- Needed: 150 a year, one for each linear slide.
- It gives a profile rail a straight, flat seat on top of a welded square tube, whose wall is 8 mm thick.
- Datum: the rail's centreline at mid-length. The rail is 28 mm wide and 3,280 long. Its 41 M8 screws stand at 80 mm pitch and reach 16 mm below its underside.
- The tube's rounded corner begins 14 mm outboard of the centreline.
- End plates rise at ±1,650 mm. Tools need at least 25 mm before each.
- The tube may be bowed by 1.5 mm after stress relief.
- In an emergency stop by the motor, a guide block presses with up to 3.2 kN. The rail is aligned by gauge, not by a shoulder.

With no shoulder to form, a plain flat of S235 does: 30 × 12 mm, sawn to 3,240 mm and welded to the tube. It shows 1 mm on either side of the rail.

The seat is milled and ground after welding and stress relief. The 4 mm of stock covers the tube's 1.5 mm of bow. The finished 8 mm and the tube's 8 mm wall together give the M8 screws 16 mm of thread, just what they reach.

The pad stops 30 mm before each end plate, so the wheel can run out. The rail overhangs it by 20 mm at each end, but its last screws, at ±1,600 mm, still stand 20 mm inside the pad.

The part in OpenSCAD (millimetres):

```openscad
// Rail pad.

$fn = 96;

beam_l = 3300;
pad_stock = 4;     // cutter and wheel run out before each end plate
pad_run_out = 30;
pad_l = beam_l - 2 * pad_run_out;
rail_pad_w = 30;
rail_pad_t = 12 - pad_stock;
rail_pitch = 80;
rail_holes = 41;
hole_d = 8;

module rail_pad() {
    linear_extrude(rail_pad_t)
        difference() {
            square([rail_pad_w, pad_l], center = true);
            for (i = [0 : rail_holes - 1])
                translate([0, (i - (rail_holes - 1) / 2) * rail_pitch])
                    circle(d = hole_d);
        }
}

rail_pad();
```
